- Carries 1.5 A from a plug's blade to a circuit board; four per jack, 8,000,000 a year.
- Datum: top of the board, y from the jack's face; mm.
- Board: 1.2 thick, front edge y 7.8, soldered hole of 0.8 at y 9.
- Holder: a seat 0.39 wide from y 7.6 to 9.2 with its ceiling at z 0.8. Ahead of it a groove 0.75 wide surrounds a web, y 3.25 to 6.8, z 0.8 to 1.4, which the contact must pass round.
- Free space ends at y 2.2 in front and z -1.7 below.
- The tip moves in a slot at least 0.6 wide, y 8.8 to 11.2, under a roof at z 4.3.
- The plug slides in from the face as far as y 8.6. Its blade pushes the contact about 0.6 down and needs at least 1 N.
- Neighbouring contacts lie 1.02 away. Indoors, -10 to 60 °C.

There are barely 9 mm of depth for a spring that must give 0.6 mm and still press with 1 N. A straight arm would be short and stiff, so the strip runs forward from its tail, dips under the web, turns back over it and rises to the roof at 22°. That makes about 18 mm of strip. The blade wipes along the sloping arm as it enters.

The material is spring-temper phosphor bronze, 0.4 mm thick, stamped, formed and gold-plated. Inner bend radii are 0.8 mm, twice the thickness, so the strip does not crack.

The arm is 0.45 mm wide and fits the 0.6 mm slot. The loop is 0.65 mm wide, because it bends hardest and must spring back. The rear run is 0.06 mm wider than its seat and stays put until soldered. The tail stands 0.4 mm out of the board.

Resistance is at most 0.13 x 0.018 / 0.18 = 13 mΩ, so 1.5 A makes 1.5² x 0.013 = 0.029 W. The force needs measuring on samples.

CAD program (OpenSCAD, mm):

```openscad
// Short contact.

$fn = 96;

BACK_Y = 11.3;
PORT_H = 6.8;
HOLE_Y = [9, 10.5];
STRIP_T = 0.4;
STRIP_W = 0.45;
BEND_R = 2 * STRIP_T;
TOE_L = 1;
TOE_ANGLE = 10;
ARM_L = 5.8;
ARM_ANGLE = 22;
// the loop is wider than the arm, so that this strip springs back
LOOP_W = 0.65;
WIDE_Y = 4;
NARROW_Y = 4.9;
DIP_Y = 7.6;
DIP_L = 3.1;
DIP_ANGLE = 30;
LEG_L = 1;
LEG_LEAN = 20;
RUN_Z = 0.4;
TAIL_L = 1.6;
TAIL_OFFSET = 0.05;

function reverse(list) = [for (i = [len(list) - 1 : -1 : 0]) list[i]];
function direction(angle) = [cos(angle), sin(angle)];

// A contact from its tail on: each straight, and the bend after it. They are the tail, run, dip, leg and toe; the arm follows.
function contact_runs(hole_y) = [
    [TAIL_L + RUN_Z - BEND_R, 90],
    [hole_y + TAIL_OFFSET - BEND_R - STRIP_T / 2 - DIP_Y, DIP_ANGLE],
    [DIP_L, LEG_LEAN - DIP_ANGLE - 90],
    [LEG_L, TOE_ANGLE - LEG_LEAN - 90],
    [TOE_L, ARM_ANGLE - TOE_ANGLE]
];

// One side of the strip, with the strip on its left: straights, and the bends between them.
// The points follow the start, which is left out.
function draw_side(start, lengths, turns, heading, i = 0) =
    let (end = start + lengths[i] * direction(heading))
    i == len(turns) ? [end] :
    let (
        turn = turns[i],
        radius = turn > 0 ? BEND_R + STRIP_T : BEND_R,
        spoke = sign(turn) * radius,
        centre = end + spoke * direction(heading + 90),
        steps = ceil($fn * abs(turn) / 360),
        bend = [for (k = [0 : steps])
            centre - spoke * direction(heading + 90 + turn * k / steps)]
    )
    concat(bend, draw_side(bend[steps], lengths, turns, heading + turn, i + 1));

hole_y = HOLE_Y[0];

runs = contact_runs(hole_y);
lengths = concat([for (run = runs) run[0]], [ARM_L]);
turns = [for (run = runs) run[1]];

module strip() {
    // out along one side, across the arm's end, and back along the other side
    start = [hole_y + TAIL_OFFSET + STRIP_T / 2, -TAIL_L];
    out = draw_side(start, lengths, turns, 90);
    corner = out[len(out) - 1] + STRIP_T * direction(ARM_ANGLE + 90);
    back = draw_side(corner, reverse(lengths), -reverse(turns), ARM_ANGLE + 180);

    rotate([90, 0, 90])
        linear_extrude(2 * LOOP_W, center = true)
            polygon(concat([start], out, [corner], back));
}

module width() {
    side = [
        [LOOP_W / 2, 0],
        [LOOP_W / 2, WIDE_Y],
        [STRIP_W / 2, NARROW_Y],
        [STRIP_W / 2, BACK_Y]
    ];

    linear_extrude(2 * PORT_H, center = true)
        polygon(concat(side, [for (p = reverse(side)) [-p[0], p[1]]]));
}

intersection() {
    strip();
    width();
}
```
